We need the earthed screen round the middle of a 15 kV rubber plug. Measure from its rear face, the one towards the T connector.

The T's conducting cuff seats on a 76 mm diameter at the rear. An elbow's conducting cuff slides on from the front over 67 mm. Those cuffs are the only earth connection. A marker band, 11.4 mm wide, sits on the smaller diameter from 19.6 mm, against a step. A separate ring begins at 40.8 mm, where this part ends.

On the axis runs a live core, 31.75 mm across, narrowing to 30.5 between 10 and 18 mm. Insulating EPDM is injected between core and screen and cured at 170 °C. It must be at least 15 mm thick and hold 95 kV on impulse. The screen must bond to it without voids.

Carbon-filled semiconducting EPDM conducts enough to hold the surface at earth and bonds to the EPDM injected inside it. A painted layer would be thinner but would wear under the sliding cuffs.

The insulation sets the inside. A bore of 61.5 mm at the front leaves (61.5 − 30.5) / 2 = 15.5 mm of rubber. At the rear the bore widens to 66 mm, which keeps the large step's wall at 5 to 6 mm instead of 7, so that its cure lags less behind the 2.8 mm front. The change runs over 8 mm with 10 mm blends, because a sharp corner facing the core would raise the field.

The part is moulded and cured on its own, then placed in the body's mould. The mould parts 6 mm from the rear on a ridge 0.2 mm high, which brings the large step to 76.2 mm. Both sides of the ridge are drafted away from it.

The model, in build123d:

```python
"""Shield collar. Earthed semiconducting screen, with the mould seam round its large step."""

from math import radians, tan
from build123d import *

COLLAR_AT = 82
BAND_AT = 101.6
RING_AT = 122.8
PIN_DRAFT = 2 * tan(radians(0.6))
COLLAR_D, COLLAR_R, STEP_ROOT_D, STEP_D = 76.2, 2, 67.6, 67
COLLAR_L, FLANGE_L = RING_AT - COLLAR_AT, BAND_AT - COLLAR_AT
SEAM_Z, SEAM_W, SEAM_H = 6, 0.8, 0.2  # the ridge on which the mould parts
COLLAR_MOUTH_D, COLLAR_BORE, COLLAR_TAPER, COLLAR_BLEND_R = 66, 61.5, (13, 21), 10


def half_section(*corners):
    """A sketch to revolve about Z, through corners (diameter, z) or (diameter, z, fillet radius)."""
    with BuildSketch(Plane.XZ) as section:
        Polygon(*[(d / 2, z) for d, z, *_ in corners], align=None)
        for d, z, radius in (c for c in corners if len(c) == 3):
            fillet(section.vertices().sort_by_distance((d / 2, z))[0], radius)
    return section.sketch


flange_d = COLLAR_D - 2 * SEAM_H
back_d, front_d = flange_d - PIN_DRAFT * SEAM_Z, flange_d - PIN_DRAFT * (FLANGE_L - SEAM_Z)
with BuildPart() as collar:
    revolve(half_section((COLLAR_MOUTH_D, 0), (back_d, 0, COLLAR_R), (flange_d, SEAM_Z - SEAM_W / 2),
                         (COLLAR_D, SEAM_Z), (flange_d, SEAM_Z + SEAM_W / 2), (front_d, FLANGE_L, COLLAR_R),
                         (STEP_ROOT_D, FLANGE_L), (STEP_D, COLLAR_L), (COLLAR_BORE, COLLAR_L),
                         (COLLAR_BORE + PIN_DRAFT * (COLLAR_L - COLLAR_TAPER[1]), COLLAR_TAPER[1], COLLAR_BLEND_R),
                         (COLLAR_MOUTH_D - PIN_DRAFT * COLLAR_TAPER[0], COLLAR_TAPER[0], COLLAR_BLEND_R)), Axis.Z)

result = collar.part
```
